The battery of an indoor robot slides in along a flat steel tray. Something at the far end must stop it, centre it and hold that end down. It stays in the robot when the battery is changed.

Datum: middle of the battery's far end, on the tray floor; y onward in the sliding direction, z up (mm).
- Battery: 122 wide, 140 high, 244 long, 5.4 kg, upright edges rounded 6, top edges rounded 2. It arrives out of line by a few millimetres and must end within 1 of centre.
- Fixing: M5 nuts in the tray at x ±15, y 16, reached from above during assembly.
- Load: 5 g onward, 265 N.
- Near end: held down by a strap, with 1 mm of play.
- Room: a circuit board begins at y 30; a plate lies 10 above the battery; tray walls stand at x ±65, 42 high, from y -6 onward.
- The battery's case must not be scratched.
- 2,400 a year.

One piece of 2 mm S235, laser-cut and bent, does all three jobs. At this number a blank needs no tool of its own. It is tumbled, because the battery slides along its edges, and then zinc-plated.

The 50 mm wide leg stands against the battery's end. Its foot points away from the battery and takes the two screws. The battery's lower edge therefore meets the leg just above its bend, about 4 mm up, and 265 × 4 / 33 gives only 32 MPa. The battery's centre of mass is 70 mm up, so at 5 g it also tips until its near end has used up its 1 mm of play. Its end then leans by 1 in 244 and presses the leg higher up, where the leg has bent to the same slope. Even if the foot doesn't give at all, that is √(2 × 210,000 × 33 / (265 × 244)) = 15 mm above the bend, and 265 × 15 / 33 = 120 MPa is about half the steel's 235.

At the top the leg folds over the battery as a lip, 30 mm long with 1 mm of play, which fits under the plate above. Two ears, 24 mm high, fold back along the sides. They flare by 15 degrees, so a battery that comes in askew is led to the middle, and they pass inside the tray's walls.

CAD program (CadQuery, mm):

```python
"""Battery stop. Stays on the tray. The battery slides under its lip and against its leg, and the flared ears centre it.
The brief's datum lies at (0, -122, 39) here, and the battery slides in toward -y."""

import math
import cadquery as cq

SIDES = (1, -1)  # right, left
WALL = 3  # of the robot's shell, which reaches under the tray
SKIRT_Z = 33
STEEL_T = 3
TRAY_Z = SKIRT_Z + WALL
FLOOR_Z = TRAY_Z + STEEL_T
BATTERY_SIZE, BATTERY_PLAY = (122, 244, 140), 1  # its play under the lip
BATTERY_END, BATTERY_TOP = BATTERY_SIZE[1] / 2, FLOOR_Z + BATTERY_SIZE[2]
STRAP_W = 50
STRAP_T = 2
STRAP_LIP = 30
BATTERY_STOP_FOOT, BATTERY_STOP_SCREWS = 24, [(s * 15, -138) for s in SIDES]
EAR_Z, EAR_SIZE, EAR_FLARE = 80, (24, 24), 15  # the battery stop's ears: high, deep
CLEAR = {3: 3.4, 4: 4.5, 5: 5.5, 6: 6.6, 10: 10.5}

middle = STRAP_T / 2
inner, outer = STRAP_T, 2 * STRAP_T  # bend radii
front, back = -BATTERY_END, -BATTERY_END - STRAP_T  # faces of the leg
lip = BATTERY_TOP + BATTERY_PLAY  # underside of the lip
high, deep = EAR_SIZE

# Foot, leg and lip
strap = (
    cq.Workplane("YZ")
    .moveTo(back - BATTERY_STOP_FOOT, FLOOR_Z)
    .lineTo(front - outer, FLOOR_Z)
    .tangentArcPoint((outer, outer))
    .lineTo(front, lip - inner)
    .tangentArcPoint((inner, inner))
    .lineTo(front + STRAP_LIP, lip)
    .lineTo(front + STRAP_LIP, lip + STRAP_T)
    .lineTo(back + outer, lip + STRAP_T)
    .tangentArcPoint((-outer, -outer))
    .lineTo(back, FLOOR_Z + STRAP_T + inner)
    .tangentArcPoint((-inner, -inner))
    .lineTo(back - BATTERY_STOP_FOOT, FLOOR_Z + STRAP_T)
    .close()
    .extrude(STRAP_W / 2, both=True)
)

# Flared ears, bent from one strip across the leg
flare = math.radians(EAR_FLARE)
corner = BATTERY_SIZE[0] / 2
mitre = middle * math.tan(math.radians(90 - EAR_FLARE) / 2)
tip_x, tip_y = corner + deep * math.tan(flare), front - middle + deep
dx, dy = middle * math.cos(flare), middle * math.sin(flare)
ear = [
    (corner - mitre, front),
    (tip_x - dx, tip_y + dy),
    (tip_x + dx, tip_y - dy),
    (corner + mitre, back),
]
ears = (
    cq.Workplane("XY", origin=(0, 0, EAR_Z))
    .polyline(ear + [(-u, v) for u, v in ear[::-1]])
    .close()
    .extrude(high / 2, both=True)
    .edges("|Z").edges(">>Y[1]").fillet(inner)
    .edges("|Z").edges("<Y").fillet(outer)
)

screws = (
    cq.Workplane("XY", origin=(0, 0, FLOOR_Z))
    .pushPoints(BATTERY_STOP_SCREWS)
    .circle(CLEAR[5] / 2)
    .extrude(10, both=True)
)

result = strap.union(ears).cut(screws)
```
